Blood bags of up to 1 kg hang by an eye, at least 13 mm wide, on the flanks of a laboratory machine. Four pegs carry them, two on each side: 800 a year.

Measured inward from the panel's outer seat:

- The seat is flat and 26 mm across, with a 6.6 mm hole through a plastic boss behind it.
- The boss rests on a 2 mm steel frame with an M6 press nut on its far side. The nut's far end lies 30.3 mm from the seat at the front pegs and 36.5 mm at the rear ones. There is at least 8 mm of free room beyond it.
- The peg also clamps the panel to the frame.
- One design for all four places.
- It mustn't come loose when bags are pulled off, and a technician must be able to remove it with a common tool.
- Blood splashes; alcohol wiping.

One turned piece in stainless 303 does everything: screw, clamp and peg. There are no joints to trap blood.

The M6 shank is 36 mm long. At the rear places it fills all but 0.5 mm of the nut; at the front it stands 5.7 mm beyond, inside the free room. So one length serves all four.

The flange is 26 mm across, like the seat, and spreads the clamping force over the plastic. Outside it comes a 7 mm neck, 8 mm long, where the bag's eye hangs. An 11 mm head with a 2 mm rounded edge passes a 13 mm eye and still keeps it from slipping off.

Strength isn't the issue: 10 N at the middle of the neck, 4 mm from the flange, is 40 N mm.

Two flats in the neck, 6 mm across and 4 mm long, take a thin spanner. Thread lock on the shank keeps the peg from working loose.

The model, in CadQuery:

```python
"""Bag peg."""

import cadquery as cq

PEG_FLANGE = 26
PEG_FLATS = (6, 4)  # across and length, for a spanner
PEG_THREAD = 36  # M6

peg = (
    cq.Workplane("XZ")
    .moveTo(0, -PEG_THREAD)
    .lineTo(2.3, -PEG_THREAD)
    .lineTo(3, -PEG_THREAD + 0.7)
    .lineTo(3, 0)
    .lineTo(PEG_FLANGE / 2, 0)
    .lineTo(PEG_FLANGE / 2, 1.5)
    .lineTo(PEG_FLANGE / 2 - 1, 2.5)
    .lineTo(3.5, 2.5)
    .lineTo(3.5, 10.5)
    .lineTo(5.5, 10.5)
    .lineTo(5.5, 12.5)
    .tangentArcPoint((3.5, 14.5), relative=False)
    .lineTo(0, 14.5)
    .close()
    .revolve(360, (0, 0), (0, 1))
)

flats = (
    cq.Workplane("XY", origin=(0, 0, (2.5 + 10.5) / 2))
    .pushPoints([(s * (PEG_FLATS[0] / 2 + 1), 0) for s in (1, -1)])
    .box(2, 8, PEG_FLATS[1])
)

result = peg.cut(flats)
```
